This is the last link of a robot thumb, under a soft tip. Datum: its joint axis; X along the thumb, Y toward the pad, Z across.

It turns through about 50° on a 3.47 mm steel pivot, between metal cheeks 11.1 mm apart. A 2.02 mm pin at (−2, −4.5) drives it; two bars, 1.2 mm thick with eyes of 2.2 mm radius, hold that pin from Z ±6.8 outward. A torsion spring sits round the pivot: 0.7 mm wire, 5.4 mm across, 5.9 mm long. One 7 mm leg presses on your piece, with up to 38 N mm; the other needs room to sweep.

The thumb's cover ends at X −2.7, is 20 mm wide there, reaches from Y −13.5 to 8.3, and has rounded cheeks of 4 mm radius about the joint. Your outside should carry on from it. Silicone is moulded over your piece from X 6 to 25.7 and must stay on. The pad sees 10 N at X 16.

Dry rooms, 400 a year.

Pivot, spring pocket, outer skin and moulding core all meet within 25 mm. Printed PA12 makes them one piece, and the nylon can run on steel pins without bushes. The two cross holes are reamed in a jig after printing, to 3.5 and 2.05 mm.

The tongue between the cheeks is 10.5 mm wide, 0.3 mm clear on each side, so it runs as printed. A 6.3 mm slot in its middle takes the spring, with an open way in and a floor for the pressing leg. That leaves 2.1 mm on each side on the pivot. With the joint bent, the drive pin must give (10 × 16 + 38) / 4.2 = 47 N. The pad's 10 N and the spring leg's 38 / 7 = 5 N push only some 34° off that, so the pivot bears about 60 N over 3.5 × 4.2 mm, or 4.1 MPa.

The skin is 20 to 21 mm wide and is cut back round the cover's cheeks and the bars. From X 6 a slimmer core runs to X 22, and a 4 mm cross hole locks the silicone.

CAD program (FreeCAD, mm):

```python
"""Thumb end."""

import math
import FreeCAD as App
import Part
from FreeCAD import Vector

PIN, PIN_RUN = 2, 2.05  # the reamed holes that hold a pivot pin and that run on it; the pin is 0.02 oversize
THUMB_SPRING = (0.7, 4.7, 7.25, (6.8, 7))
THUMB_SPRING_SLOT = 6.3
THUMB_SPRING_WAY = 130
SPRING_PLAY = 0.3
THUMB_BAR_TIP = (-2, -4.5)
CASING_IN = 8.2
CASING_CHEEK_R = 4
NEST_PLAY = 0.3
CHEEK_IN = 5.55
PIVOT_RUN = 3.5
THUMB_TIP_ROWS = [(-2.3, 10, -13.3, 7, 3.8, 3.2), (4, 10.4, -13.2, 7.2, 3.8, 2.8), (9, 10.6, -13.4, 6.6, 3.8, 2.4), (15, 10, -13.7, 4, 3.6, 2.3), (20, 8.4, -13.8, -0.2, 3.4, 2.2),
                  (23.6, 5.8, -13.4, -4.8, 3, 2.2), (25.2, 3, -12.4, -8, 2.4, 2.2), (25.7, 0.6, -10.9, -9.9, 2, 2)]
THUMB_SEAM, THUMB_KEY, THUMB_KEY_D = 6, (12.5, -5), 4
THUMB_SPIGOT_ROWS = [(4.5, 7.4, -10.6, 3.8, 3, 3), (10.5, 7.4, -10.3, 2.8, 3, 2.6), (16, 6.4, -9.8, 0, 3, 2.4), (22, 3.6, -9.4, -5.6, 3, 2.4)]
THUMB_TONGUE, THUMB_END_RELIEF, THUMB_EYE_ROOM = [(3.4, -8, 2), (4, 0, 1.6), (0, 0, 3.2)], [(-9, 0), (3.4, 0), (6.1, 10.3), (-9, 12)], 3
THUMB_LUG_R, THUMB_TONGUE_W = 1.9, 2 * (CHEEK_IN - NEST_PLAY)  # the tongue runs between the frame's cheeks as printed
NAIL_ROOT = (THUMB_SEAM, -12.6)
NAIL_SLOPE = 4.5


def turned(p, degrees):
    c, s = math.cos(math.radians(degrees)), math.sin(math.radians(degrees))
    return p[0] * c - p[1] * s, p[0] * s + p[1] * c


def plus(p, q):
    return p[0] + q[0], p[1] + q[1]


def heading(p, q=(0, 0)):
    """Direction of p as seen from q."""
    return math.degrees(math.atan2(p[1] - q[1], p[0] - q[0]))


def belt(*circles):
    """The outline of a belt laid anticlockwise round circles (x, y, r)."""
    ways = [heading(b, a) - 90 + math.degrees(math.asin((a[2] - b[2]) / math.dist(a[:2], b[:2]))) for a, b in zip(circles, circles[1:] + circles[:1])]
    corners = []
    for (x, y, r), come, go in zip(circles, ways[-1:] + ways, ways):
        sweep = (go - come) % 360
        corners.append([Vector(*plus((x, y), turned((r, 0), come + sweep * f)), 0) for f in (0, 0.5, 1)])
    edges = []
    for (a, m, b), (c, _, _) in zip(corners, corners[1:] + corners[:1]):
        edges.append(Part.Arc(a, m, b).toShape())
        edges.append(Part.LineSegment(b, c).toShape())
    return Part.Face(Part.Wire(edges))


def outline(*points):
    """A polygon of (x, y)."""
    return Part.Face(Part.makePolygon([Vector(x, y, 0) for x, y in points + points[:1]]))


def prism(face, half):
    """The face, drawn in XY, extruded by half to each side."""
    return face.translated(Vector(0, 0, -half)).extrude(Vector(0, 0, 2 * half))


def spline(points, start, end):
    """A smooth cubic through points at parameters 0, 1, 2..., with the given derivatives at its ends."""
    n = len(points) - 1
    poles = [points[0], points[0] + start * (1 / 3), *points[1:-1], points[-1] - end * (1 / 3), points[-1]]
    for _ in range(60):  # settles the inner poles so that the curve meets the points
        for i in range(2, n + 1):
            a, c = 3 if i == 2 else 2, 3 if i == n else 2
            poles[i] = (points[i - 1] * 12 - poles[i - 1] * a - poles[i + 1] * c) * (1 / (12 - a - c))
    curve = Part.BSplineCurve()
    curve.buildFromPolesMultsKnots(poles, [4] + [1] * (n - 1) + [4], [float(k) for k in range(n + 1)], False, 3)
    return curve.toShape()


def section(x, half, low, high, n_low, n_high):
    """A superellipse across X: n = 2 is an ellipse, 4 is full."""
    mid, edges = (low + high) / 2, []
    for rise, n in ((high - mid, n_high), (low - mid, n_low)):
        turns = [k * math.pi / 400 for k in range(401)]
        fine = [Vector(x, mid + rise * (abs(math.sin(t)) ** (2 / n) if 0 < k < 400 else 0), -half * math.copysign(abs(math.cos(t)) ** (2 / n), math.cos(t))) for k, t in enumerate(turns)]
        run = [0]
        for a, b in zip(fine, fine[1:]):
            run.append(run[-1] + (b - a).Length)
        points, i = [fine[0]], 0
        for k in range(1, 12):
            s = run[-1] * k / 12
            while run[i + 1] <= s:
                i += 1
            points.append(fine[i] + (fine[i + 1] - fine[i]) * ((s - run[i]) / (run[i + 1] - run[i])))
        points.append(fine[-1])
        way = Vector(0, math.copysign(run[-1] / 12, rise), 0)
        edges.append(spline(points, way, way * -1))
    return Part.Wire(edges)


def even(rows, count=20):
    """Rows at even steps, on curves that pass through the given ones and never overshoot them."""
    steps = [math.hypot(b[0] - a[0], max(abs(v - u) for u, v in zip(a[1:4], b[1:4]))) for a, b in zip(rows, rows[1:])]
    rates = [[(v - u) / h for u, v in zip(a, b)] for a, b, h in zip(rows, rows[1:], steps)]
    slopes = [rates[0], *([2 * p * q / (p + q) if p * q > 0 else 0 for p, q in zip(a, b)] for a, b in zip(rates, rates[1:])), rates[-1]]
    out = []
    for i in range(count):
        s, k = i * sum(steps) / (count - 1), 0
        while k < len(steps) - 1 and s > steps[k]:
            s, k = s - steps[k], k + 1
        t, h = s / steps[k], steps[k]
        out.append([(1 + 2 * t) * (1 - t) ** 2 * a + t * (1 - t) ** 2 * h * p + t * t * (3 - 2 * t) * b + t * t * (t - 1) * h * q for a, b, p, q in zip(rows[k], rows[k + 1], slopes[k], slopes[k + 1])])
    return out


def body(rows):
    """A smooth solid through the rows, along X."""
    return Part.makeLoft([section(*row) for row in even(rows)], True, False, False, 8)


FAR = 150


def block(x=(-FAR, FAR), y=(-FAR, FAR), z=(-FAR, FAR)):
    """All that lies between the given bounds."""
    return Part.makeBox(x[1] - x[0], y[1] - y[0], z[1] - z[0], Vector(x[0], y[0], z[0]))


def rod(r, p=(0, 0), half=FAR):
    """A cylinder along Z through p, reaching half to each side of XY."""
    return Part.makeCylinder(r, 2 * half, Vector(p[0], p[1], -half))


def thumb_skin():
    nail = block(y=(-FAR, 0)).rotated(Vector(0, 0, 0), Vector(0, 0, 1), NAIL_SLOPE).translated(Vector(*NAIL_ROOT, 0))
    return body(THUMB_TIP_ROWS).cut(nail)


def thumb_spigot():
    return body(THUMB_SPIGOT_ROWS).cut(rod(THUMB_KEY_D / 2, THUMB_KEY))


part = thumb_skin().common(block(x=(-FAR, THUMB_SEAM)))

# room for the casing's cheeks and end as the joint closes
relief = rod(CASING_CHEEK_R + 0.4).fuse(prism(outline(*THUMB_END_RELIEF), FAR))
relief = relief.fuse(rod(PIN * 0.7, THUMB_BAR_TIP)).removeSplitter()  # the way in for the bars' pin
part = part.cut(relief)
eye_room = belt(*[(*p, THUMB_EYE_ROOM) for p in ((0, 0), THUMB_BAR_TIP, turned(THUMB_BAR_TIP, 20))])
part = part.cut(prism(eye_room, CASING_IN + NEST_PLAY))

tongue = prism(belt((*THUMB_BAR_TIP, THUMB_LUG_R), *THUMB_TONGUE), THUMB_TONGUE_W / 2)
part = part.fuse(tongue).fuse(thumb_spigot()).removeSplitter()

wire, coil, _, legs = THUMB_SPRING
r = (coil + wire) / 2
toe = (legs[1] + SPRING_PLAY, wire + SPRING_PLAY - r)
# the spring's coil, its way in, the sweep of its first leg, and the floor that the second presses on
way_in = outline((0, -r), (toe[0], -r), toe, plus(toe, turned((4 * r, 0), THUMB_SPRING_WAY)), (-2 * r, 2 * r), (-2 * r, -1), (0, -1))
slot = rod(r + SPRING_PLAY - 0.05, half=THUMB_SPRING_SLOT / 2).fuse(prism(way_in, THUMB_SPRING_SLOT / 2)).removeSplitter()
part = part.cut(slot)

part = part.cut(rod(PIVOT_RUN / 2))
part = part.cut(rod(PIN_RUN / 2, THUMB_BAR_TIP))

result = part
Part.show(result)
```
